Robot tools bolt to this piece, and a force sensor behind it must feel everything they feel. z = 0 is the tool face; the arm is toward −z.

- Tool side, ISO 9409-1-50-4-M6: Ø63 outside, recess Ø31.5 × 6.2 deep, four M6 on Ø50 at 45° and so on, a 6 mm pin at 0° on Ø50. Tool screws enter 8 mm.
- Sensor: its measuring hub, Ø32, ends at z = −10.5, with a pilot Ø8 × 2.5, four M4 threads on Ø21 at 45° and so on, and slots for two 4 mm dowels on Ø24 at 0° and 180°. Its fixed rim, out to Ø56, ends at z = −13.2 and must not be touched.
- Arm housing: a Ø64 bore round the piece, up to z = −6.5. The gap must be closed to splashes without stiff contact.

Twist reaches 39 Nm in an emergency stop; the payload is 5 kg, centred 100 mm out. 4,000 a year.

Nearly every face is round and the fits are close, so it is turned from 6061-T6, drilled and anodised.

Only the centre may rest on the sensor. The back is stepped: inside Ø33.4 it seats on the hub at z = −10.5, and outside it continues to z = −12.5, which leaves 0.7 mm to the fixed rim. That extra depth makes room for the tool's threads. They are 9.5 mm deep with core holes to 11 mm, so 1.5 mm of floor keeps water out and stops a long screw from reaching the sensor. The core holes must end flat, as drawn: a common 5 mm drill has a point 1.5 mm long, which would go right through that floor, so a flat-bottom drill or an end mill finishes them.

Four countersunk M4 screws go in from the recess, where their heads lie below the tool's spigot. Friction need not carry the twist: the two dowels take 39 Nm / 24 mm = 1.6 kN each.

A groove in the rim, centred at z = −8.5, holds a soft O-ring. It bridges the 0.5 mm gap to the housing and passes little force round the sensor.

CAD program (CadQuery, mm):

```python
"""Tool flange."""

import cadquery as cq

LEAD = 0.5  # lead-in chamfer
BREAK = 0.3  # the same on small or thin pieces
PITCH = 1  # M6
CLEARANCE = 4.5  # M4
SUNK_HEAD = 2.24  # ISO 10642, times the thread
O_RING_WIDTH = 1.35  # a groove, in cords
TOOL_SKIRT = 32
SENSOR_FRONT, SENSOR_GAP, SENSOR_HUB = -10.5, 0.7, 16
SENSOR_PILOT, SENSOR_PILOT_LENGTH = 4, 2.5
SENSOR_HUB_CIRCLE, SENSOR_SCREW = 10.5, 4
SENSOR_DOWEL_D, SENSOR_DOWEL_CIRCLE = 4, 12  # they carry the last axis's torque
TOOL_SEAL_BORE, TOOL_SEAL_CORD, TOOL_SEAL_Z = 61.5, 1.5, -8.5  # soft, so that it passes next to no force round the sensor
# ISO 9409-1-50-4-M6
ISO_FACE_R, ISO_FACE_RECESS, ISO_FACE_RECESS_DEPTH = 31.5, 15.75, 6.2
ISO_FACE_CIRCLE, ISO_FACE_SCREW = 25, 6
ISO_FACE_DOWEL, ISO_FACE_DOWEL_DEPTH = 6, 6.7
# blind, for screws that enter 8: no screw reaches the sensor, and no water the inside
TOOL_HOLES_THREAD, TOOL_HOLES_CORE, TOOL_HOLES_FLOOR = 9.5, 11, 1.5
ISO_FACE_BACK = -TOOL_HOLES_CORE - TOOL_HOLES_FLOOR


def turned(*corners, x=0):
    """A round piece from its half section of (r, z) corners, on a vertical axis at x."""
    return cq.Workplane("XZ", origin=(x, 0, 0)).polyline(corners).close().revolve(360, (0, 0, 0), (0, 1, 0))


def drilled(d, depth, x):
    """A drilled hole with its point, from z = 0 down."""
    return turned((0, 1), (d / 2, 1), (d / 2, -depth), (0, -depth - 0.3 * d), x=x)


pilot_end = SENSOR_FRONT + SENSOR_PILOT_LENGTH + BREAK
relief = SENSOR_HUB + SENSOR_GAP
body = turned(
    (0, pilot_end),
    (SENSOR_PILOT, pilot_end),
    (SENSOR_PILOT, SENSOR_FRONT + BREAK),
    (SENSOR_PILOT + BREAK, SENSOR_FRONT),
    (relief, SENSOR_FRONT),
    (relief, ISO_FACE_BACK + LEAD),
    (relief + LEAD, ISO_FACE_BACK),
    (ISO_FACE_R - LEAD, ISO_FACE_BACK),
    (ISO_FACE_R, ISO_FACE_BACK + LEAD),
    (ISO_FACE_R, -LEAD),
    (ISO_FACE_R - LEAD, 0),
    (ISO_FACE_RECESS + LEAD, 0),
    (ISO_FACE_RECESS, -LEAD),
    (ISO_FACE_RECESS, -ISO_FACE_RECESS_DEPTH),
    (0, -ISO_FACE_RECESS_DEPTH),
)

groove_width = O_RING_WIDTH * TOOL_SEAL_CORD
seal_groove = (
    cq.Workplane("XY", origin=(0, 0, TOOL_SEAL_Z - groove_width / 2))
    .circle(TOOL_SKIRT)
    .circle(TOOL_SEAL_BORE / 2)
    .extrude(groove_width)
)
body = body.cut(seal_groove)

body = (
    body.copyWorkplane(cq.Workplane("XY"))
    .polarArray(ISO_FACE_CIRCLE, 45, 360, 4)
    .hole(ISO_FACE_SCREW, TOOL_HOLES_THREAD)
    .polarArray(ISO_FACE_CIRCLE, 45, 360, 4)
    .hole(ISO_FACE_SCREW - PITCH, TOOL_HOLES_CORE)
    .pushPoints([(SENSOR_DOWEL_CIRCLE, 0), (-SENSOR_DOWEL_CIRCLE, 0)])
    .hole(SENSOR_DOWEL_D)
    .cut(drilled(ISO_FACE_DOWEL, ISO_FACE_DOWEL_DEPTH, ISO_FACE_CIRCLE))
)

# clearance holes for ISO 10642 screws whose heads are level with the recess
result = (
    body.copyWorkplane(cq.Workplane("XY", origin=(0, 0, -ISO_FACE_RECESS_DEPTH)))
    .polarArray(SENSOR_HUB_CIRCLE, 45, 360, 4)
    .cskHole(CLEARANCE, SUNK_HEAD * SENSOR_SCREW, 90)
)
```
